Inside the piston of a prosthetic knee's air cylinder is a pocket 28.5 mm deep, open below, where the rod's M5 stud comes through the end wall by 7.5 mm; we need the piece that holds the piston on that stud, against the rod's shoulder. Air and springs press the piston onto that shoulder with 500 N, and the piece must hold as much when the rod pulls. Two springs stand in the same pocket, the inner one 11.6 mm inside, and at full stroke a valve in the cylinder's base comes within 1.5 mm of the pocket's mouth. Air left in the pocket softens the cylinder, so as little as possible should remain, the moving mass should stay low, and the piece must be tightened from below; 400 a year.

A common nut would hold the piston but leave the springs' core full of air. So the nut is stretched into a plug, 11 mm across and 28.5 mm long. With the stud in it, it fills about 2.6 cm³, ends flush with the pocket's mouth and so stays 1.5 mm off the valve below. The inner spring has 0.3 mm of room a side.

A full-length plug in steel would be heavy on a part that reverses every step, so it is 6061 aluminium. The M5 thread is 9 mm deep and engages 7.5 mm of the stud. Over that length 500 N is a light load even for aluminium threads. Thread lock on the stud keeps the plug from working loose: less than two turns would bring it onto the valve.

The lower end has a slot 1.2 mm wide and 1.5 mm deep for a driver, because the springs' core leaves no room for a spanner. Its edge tapers to 9 mm, which leads the springs over it. It is turned and tapped in one chucking, then slotted.

The part in build123d (millimetres):

```python
"""Spring guide. The piston's nut. It fills the springs' core, which would be dead air.

Drawn upside down: z = 0 is the threaded end, which bears on the pocket's end wall, and the slotted lower end is on top.
"""

import math
from collections import namedtuple
from build123d import *

Drilling = namedtuple("Drilling", "at along d depth how thread pitch through", defaults=("drill", 0, 0, False))
COARSE = {2: 0.4, 2.5: 0.45, 3: 0.5, 4: 0.7, 5: 0.8, 6: 1, 8: 1.25, 10: 1.5}
X = Vector(1, 0, 0)
Z = Vector(0, 0, 1)
ROD_THREAD = 5
POCKET_L = 28.5


def aim(at, axis, x_way=None):
    """The place of a piece whose own z lies along axis."""
    return Location(Plane(Vector(at), x_dir=x_way or (X if abs(Vector(axis).X) < 0.01 else Z.cross(Vector(axis))), z_dir=Vector(axis)))


def belt(circles):
    """The face inside a belt laid anticlockwise round circles (x, y, r); r < 0 is a hollow corner, 0 a sharp one."""
    spans, circles = [], [a for a, b in zip(circles, circles[1:] + circles[:1]) if math.dist(a, b) > 1e-6]
    for (ax, ay, ar), (bx, by, br) in zip(circles, circles[1:] + circles[:1]):
        turn = math.atan2(by - ay, bx - ax) - math.acos(max(-1, min(1, (ar - br) / math.hypot(bx - ax, by - ay))))
        out = Vector(math.cos(turn), math.sin(turn))
        spans.append((Vector(ax, ay) + out * ar, Vector(bx, by) + out * br, Vector(-out.Y, out.X)))
    edges = []
    for (start, end, way), (following, _, _) in zip(spans, spans[1:] + spans[:1]):
        if (end - start).length > 1e-5:
            edges.append(Edge.make_line(start, end))
        if (following - end).length > 1e-5:
            edges.append(Edge.make_tangent_arc(end, way, following))
    return Face(Wire(edges))


def outline(corners):
    """The face inside corners (x, y) or (x, y, radius)."""
    if sum(a[0] * b[1] - b[0] * a[1] for a, b in zip(corners, corners[1:] + corners[:1])) < 0:
        corners = corners[::-1]
    circles = []
    for before, here, after in zip(corners[-1:] + corners[:-1], corners, corners[1:] + corners[:1]):
        corner, r = Vector(*here[:2]), here[2] if len(here) > 2 else 0
        a, b = (Vector(*before[:2]) - corner).normalized(), (Vector(*after[:2]) - corner).normalized()
        centre = corner + (a + b) * (r / abs(a.cross(b).Z)) if r else corner
        circles.append((centre.X, centre.Y, math.copysign(r, b.cross(a).Z)))
    return belt(circles)


def upright(face, z0, z1, mode=Mode.ADD):
    """Extrudes a plan outline from z0 to z1."""
    extrude(Plane.XY.offset(z0) * face, z1 - z0, dir=Z, mode=mode)


def turned(profile, mode=Mode.ADD, at=Location()):
    """Revolves a half section of (diameter, z) corners about z."""
    revolve(at * Plane.XZ.location * outline([(d / 2, *rest) for d, *rest in profile]), Axis.Z.located(at), mode=mode)


def box(x0, x1, y0, y1, r=0):
    return outline([(x0, y0, r), (x1, y0, r), (x1, y1, r), (x0, y1, r)])


def tapped(at, along, d, thread, depth=None, pitch=None):
    """A thread; without a depth it is drilled and tapped through."""
    return Drilling(at, along, d, depth or thread, "tap", thread, pitch or COARSE[d], depth is None)


def drill(*holes):
    """Cuts holes, each from 1 mm above its mouth; blind ones end in the drill's point, or flat."""
    for h in holes:
        core = round(h.d - h.pitch, 2)
        if h.how == "sink":
            wall = [(h.d + 2, -1), (0.1, h.d / 2), (0, h.d / 2)]
        elif h.how == "lead":
            wall = [(h.d, -1), (h.d, 0), (h.d - 2 * h.depth * math.tan(math.radians(30)), h.depth), (0, h.depth)]
        elif h.through or h.how in ("flat", "seal"):
            wall = [(h.d, -1), (h.d, h.depth), (0, h.depth)]
        else:
            wall = [(h.d, -1), *([(h.d, h.thread), (core, h.thread)] if h.thread else []), (core, h.depth),
                    (0, h.depth + core / 2 / math.tan(math.radians(70)))]
        turned([(0, -1), *wall], Mode.SUBTRACT, aim(h.at, h.along))


GLAND_SLOT = (1.2, 1.5)


def slotted(profile, slot):
    """A turned piece with a driver's slot across its upper end."""
    top = max(z for _, z in profile)
    with BuildPart() as part:
        turned(profile)
        upright(box(-10, 10, -slot[0] / 2, slot[0] / 2), top - slot[1], top, Mode.SUBTRACT)
    return part.part


SPRING_GUIDE_D = 11
SPRING_GUIDE = [(0, 0), (SPRING_GUIDE_D, 0), (SPRING_GUIDE_D, POCKET_L - 1), (SPRING_GUIDE_D - 2, POCKET_L), (0, POCKET_L)]
SPRING_GUIDE_HOLE = tapped((0, 0, 0), Z, ROD_THREAD, 9, 11)

with BuildPart() as part:
    add(slotted(SPRING_GUIDE, GLAND_SLOT))
    drill(SPRING_GUIDE_HOLE)

result = part.part
```
